Holder for the brake-warning switch of a car's handbrake lever.

- It lies on the right face of a 2.5 mm steel bracket, whose top edge here is at about Y 30. Datum: the lever's pivot; X forward along the bracket's feet, which slope 24° down in the car, Y up from them, in mm.
- The bracket offers a 5.5 mm hole at (93.5, -22) for an M5 screw, and a 12 × 4.4 mm slot centred at (115.5, -17.8) whose length slopes 41° down forward. Round the switch it has a window of 11.6 × 19.2 mm.
- The switch is 10 × 19 mm, centred at (74.9, -22.8), its width inclined 46.5°. It comes in from behind the bracket, and two side latches must catch on this part's right face. They are made for 5.5 mm of bracket and carrier together.
- Above Y 11 the lever's pawl and its rivet sweep past, 2.8 mm off the bracket's face. At X below 60 a second, wider rivet head sweeps past only 1.8 mm off it.
- Load: a few newtons from the switch's plunger, and the push of fitting the plug.
- Greasy surroundings, -30 to 80 °C; 300,000 a year.

The switch's latches need 5.5 mm to grip and the bracket gives 2.5, so the plate is 3 mm thick. I mould it in glass-filled nylon, PA6-GF30, which bears grease and cabin heat.

One screw alone would let the plate turn. A hook 8 mm wide goes through the bracket's slot and reaches 1.4 mm behind the steel. It stops the plate from turning clockwise, seen from the right, as tightening the screw would drag it. The other way the slot leaves the hook 2 mm of room. A window over the hook lets the mould form it without a slide. The switch's own window has 0.1 mm of play all round, and the bracket's window has as little at the switch's ends, so the fitted switch stops the plate that way. With hook and switch in place, one screw is enough.

Above the plate a thin fan runs on behind the pawl, out to 92.5 mm radius. It is 1.8 mm thick with five curved ribs 0.5 mm high. At 2.3 mm in total it stays 0.5 mm below the passing rivet head. From about Y 30 to its top at Y 67 it stands free of the bracket, so the drawing must hold it flat there to 0.3 mm, or it could bow into the head.

CAD program (OpenSCAD, mm):

```openscad
// Switch carrier. The plate takes the switch; the ribbed fan lies behind the pawl.
//
// Z points to the right; the bracket's right face is at Z -16.

$fn = 96;
FAN_FN = 360;
eps = 0.01;

FOOT_SLOPE = -24;
GRIP_RISE = 28;
SWING = 35.5;
RAISED = GRIP_RISE - FOOT_SLOPE;  // the lever's angle to the feet
DOWN = RAISED - SWING;
SHEET = 2.5;
PLAY = 0.1;
BASE_Z = -16;

function polar(r, angle, about = [0, 0]) = about + r * [cos(angle), sin(angle)];

function turned(point, angle) = polar(point.y, angle + 90, polar(point.x, angle));

FLANGE_SLOPE = 30;
FLANGE_OFFSET = 63;

// A point beside the outer face of the arm's lower flange, with the lever at that angle.
function on_flange(along, out = 0, lever = 0) =
    turned([along, -FLANGE_OFFSET - out], FLANGE_SLOPE + lever);

TIP_R = 65;
FAN_R = 92.5;
FAN_T = 1.8;
CARRIER_T = 3;
FAN_RIBS = 5;
FAN_PITCH = 4.5;
FAN_RIB_W = 2;
FAN_RIB_H = 0.5;
SCREW_AT = [93.5, -22];
SCREW_HOLE = 5.5;
HOOK_AT = [114.5, -19];
HOOK_SLOPE = -41;
HOOK_W = 8;
HOOK_REACH = 1.5;  // from the hook's shank, which stands 0.1 off the slot's edge
SWITCH_ALONG = 35;
SWITCH_W = 10;
SWITCH_L = 19;
SWITCH_Y = -7;

function unit(v) = v / norm(v);

// The arc that rounds corner b, between its neighbours a and c.
function corner_arc(a, b, c) =
    let (
        p = [b.x, b.y],
        r = b[2],
        u = unit([a.x, a.y] - p),
        v = unit([c.x, c.y] - p),
        half = acos(u * v) / 2,
        centre = p + unit(u + v) * r / sin(half),
        start = p + u * r / tan(half) - centre,
        from = atan2(start.y, start.x),
        sweep = sign(cross(v, u)) * (180 - 2 * half),
        steps = ceil($fn * abs(sweep) / 360)
    )
    [for (i = [0 : steps]) polar(r, from + sweep * i / steps, centre)];

// A polygon through corners, each rounded by its third number.
module outline(corners) {
    n = len(corners);
    polygon([
        for (i = [0 : n - 1])
            each len(corners[i]) == 3
                ? corner_arc(corners[(i + n - 1) % n], corners[i], corners[(i + 1) % n])
                : [corners[i]]
    ]);
}

module prism(corners, z0 = -50, z1 = 50) {
    translate([0, 0, z0])
        linear_extrude(z1 - z0)
            outline(corners);
}

function by_hook(along, out) =
    polar(out, HOOK_SLOPE + 90, polar(along, HOOK_SLOPE, HOOK_AT));

// Through the carrier: the bracket's own window places the switch along its stroke, and the switch pins the carrier
function switch_window(side = PLAY, end = PLAY) =
    let (w = SWITCH_W / 2 + side, l = SWITCH_L / 2 + end)
    [for (c = [[-w, -l], [w, -l], [w, l], [-w, l]])
        concat(on_flange(SWITCH_ALONG + c[0], c[1] - SWITCH_Y, DOWN), 1.3 + end)];

// Over the hook, so that the mould can form it.
module hook_window() {
    prism([for (c = [[-1, -4], [1, -4], [1, -0.5], [-1, -0.5]])
               by_hook(c[0] * HOOK_W / 2, c[1])],
          BASE_Z - eps, 0);
}

under = -SHEET - PLAY;
tip = -0.5 - HOOK_REACH;

module ring(outer, inner, height) {
    translate([0, 0, BASE_Z])
        linear_extrude(height)
            difference() {
                circle(outer, $fn = FAN_FN);
                circle(inner, $fn = FAN_FN);
            }
}

module rings() {
    ring(FAN_R, TIP_R + 4, FAN_T);
    for (k = [0 : FAN_RIBS - 1]) {
        r = FAN_R - 1.5 - FAN_PITCH * k;
        ring(r, r - FAN_RIB_W, FAN_T + FAN_RIB_H);
    }
}

module fan() {
    intersection() {
        prism([[60, 0], [76, -6], [86.3, 9], [85, 19, 3], [100, 26], [100, 75], [64, 75]],
              BASE_Z - 1, BASE_Z + CARRIER_T);
        rings();
    }
}

module plate() {
    prism([[86.5, 11], [73, -4, 2], [68, -22, 2], [77, -33.5, 3], [121, -33.5, 4],
           concat(by_hook(9, 1.5), 3), concat(by_hook(-7, 1.5), 10)],
          BASE_Z, BASE_Z + CARRIER_T);
}

module hook() {
    translate([HOOK_AT.x, HOOK_AT.y, BASE_Z])
        rotate([90, 0, HOOK_SLOPE + 90])
            linear_extrude(HOOK_W, center = true)
                outline([[-0.5, CARRIER_T], [-0.5, under], [tip, under], [tip, under - 1],
                         [1.3, under - 2, 1], [1.5, 0], [1.5, CARRIER_T]]);
}

module screw_hole() {
    translate([SCREW_AT.x, SCREW_AT.y, -50])
        cylinder(h = 100, d = SCREW_HOLE);
}

difference() {
    union() {
        fan();
        plate();
        prism(switch_window(CARRIER_T, CARRIER_T), BASE_Z, BASE_Z + CARRIER_T);
        hook();
    }
    hook_window();
    prism(switch_window());
    screw_hole();
}
```
